One piston opens both needles of a spray gun with control air of 4.5 to 8 bar. 400 are needed a year.

From the cylinder's front ledge, rearward:
- Cylinder 30.0 mm, nickel-plated aluminium; the ledge is bored 27 mm.
- The air port in the wall reaches to 8.9 mm. It also opens into the 27 mm bore ahead of the ledge.
- Two needles, 4 mm thick, 8 mm either side of the axis. Each has a 9 mm hexagon nut whose front face rests at 15.5 mm; the piston pushes on these.
- The rear stop is a flat face at 24.5 mm.
- At rest the piston stands 1.5 mm off the ledge and may touch it. Lift is 3 mm.
- Springs resist with 58 N per needle when shut and 72 N at full lift.
- Either nut may be stopped early, so the piston must bear an off-centre stop.
- Air must not pass the piston or the needles. O-rings available: 25 × 2.5 and 4 × 1.5 mm.

At 4.5 bar the piston gives (707 − 25) × 0.45 = 307 N, twice the springs' 144 N.

The stops set its length at 20 mm, and it uses all of it for guidance. When one nut stops early, the other's spring may give as little as 58 N, and the skirts carry up to (307 × 8 − 58 × 16) / 20 = 76 N, and about 170 N at 8 bar. Brass runs well on the plated bore, with 0.06 mm play.

A solid piston would be needlessly heavy, so it is hollowed to 27 mm from both ends, leaving a 6 mm web. The nuts just fit inside the rear hollow and bear on the web.

The large O-ring's groove is 25.6 mm across at its floor, smaller than the hollows, so it has to lie in the web. It begins 9.5 mm from the front and so stays behind the air port even with the piston on the ledge. Two pockets in the web's rear face hold the needles' O-rings. It is turned, then drilled on the mill.

The model, in CadQuery:

```python
"""Piston, z rearward from its front end, which rests 1.5 mm behind the cylinder's ledge."""

import cadquery as cq

BREAK = 0.3  # chamfer on small turned edges

NEEDLES_X = (-8, 8)
NEEDLE_HOLE = 4.3
RING_POCKET = (6.6, 2)  # diameter, depth
CYLINDER_D, PISTON_PLAY, PISTON_L, PISTON_WEB, HOLLOW_D = 30, 0.06, 20, (8, 14), 27
PISTON_GROOVE_D, PISTON_GROOVE = 25.6, (9.5, 12.8)  # squeezes an O-ring 25 x 2.5 by 12 %

piston = (
    cq.Workplane("XY")
    .circle((CYLINDER_D - PISTON_PLAY) / 2)
    .extrude(PISTON_GROOVE[0])
    .faces(">Z")
    .workplane()
    .circle(PISTON_GROOVE_D / 2)
    .extrude(PISTON_GROOVE[1] - PISTON_GROOVE[0])
    .faces(">Z")
    .workplane()
    .circle((CYLINDER_D - PISTON_PLAY) / 2)
    .extrude(PISTON_L - PISTON_GROOVE[1])
    .faces("<Z or >Z")
    .edges()
    .chamfer(BREAK)
)

# front and rear hollows
piston = piston.faces("<Z").workplane().hole(HOLLOW_D, PISTON_WEB[0])
piston = piston.faces(">Z").workplane().hole(HOLLOW_D, PISTON_L - PISTON_WEB[1])

# needle holes through the web, with ring pockets
piston = (
    piston.faces(">Z")
    .workplane(offset=PISTON_WEB[1] - PISTON_L)
    .pushPoints([(x, 0) for x in NEEDLES_X])
    .cboreHole(NEEDLE_HOLE, *RING_POCKET)
)

result = piston
```
